A wheel carrier hangs on tubular suspension arms. At its outer end each arm has two legs, and each leg ends in one of these parts, through which the pivot bolt passes.

- Pivot bolt: M12 with a plain shank, shared by both legs.
- Between the two parts lies a clamped steel sleeve, 18 mm outside diameter, in a gap of 60 mm.
- Leg: S355 tube 28 × 3, meeting the bolt's axis 5° off square. Its end can be cut to suit.
- Load on one part: 3.7 kN, across the bolt or along it.
- The bolt must pass both parts freely after the arm is finished.
- Wet, gritty surroundings.

480 are needed a year.

A plain thick ring does this job. It is turned from S355 round bar, the same steel as the leg, so the two weld well.

The outside diameter is 32 mm, larger than the leg's 28 mm, so the leg's curved cut lands wholly on the ring. The length of 30 mm takes almost the whole width of the leg, which meets it at 5°. The wall is 11 mm thick when it is welded and 9.75 mm once the bore is finished, which leaves solid metal under the weld. The load presses on the bolt with 3,700 / (12 × 30) = 10 MPa, so welding sets the size and strength does not.

The finished bore is 12.5 mm. Welding pulls the two legs out of line, so both rings of an arm are drilled together afterwards, and the bolt then slides through. A ring turned to its full bore would leave that drill no metal to bring the holes into line. So the ring is turned with a bore of 10 mm, which leaves 1.25 mm a side to drill away in the welded arm. The drill runs in the bushes of a jig, or it would follow the old bores. The edges are broken by 0.5 mm, those of the bore again after this drilling.

CAD program (FreeCAD, mm):

```python
"""Arm eye."""

import FreeCAD as App
import Part
from FreeCAD import Vector

PIVOT_HOLE = 12.5  # finished, through both eyes of the welded arm
DRILL_STOCK = 1.25  # left on each side of the bore for that drilling
EYE_D = 32
EYE_L = 30
RING_EDGE = 0.5


def spun(points):
    """Revolves a half section (radius, z) about z."""
    corners = [Vector(r, 0, z) for r, z in points]
    face = Part.Face(Part.makePolygon(corners + corners[:1]))
    return face.revolve(Vector(0, 0, 0), Vector(0, 0, 1), 360)


def ring(outside, bore, z0, z1, edge=RING_EDGE):
    """The half section of a ring whose four edges are broken."""
    a, b = bore / 2, outside / 2
    return [(a + edge, z0), (b - edge, z0), (b, z0 + edge), (b, z1 - edge), (b - edge, z1), (a + edge, z1), (a, z1 - edge), (a, z0 + edge)]


outside = EYE_D
bore = PIVOT_HOLE - 2 * DRILL_STOCK  # as turned
length = EYE_L

result = spun(ring(outside, bore, -length / 2, length / 2))
Part.show(result)
```
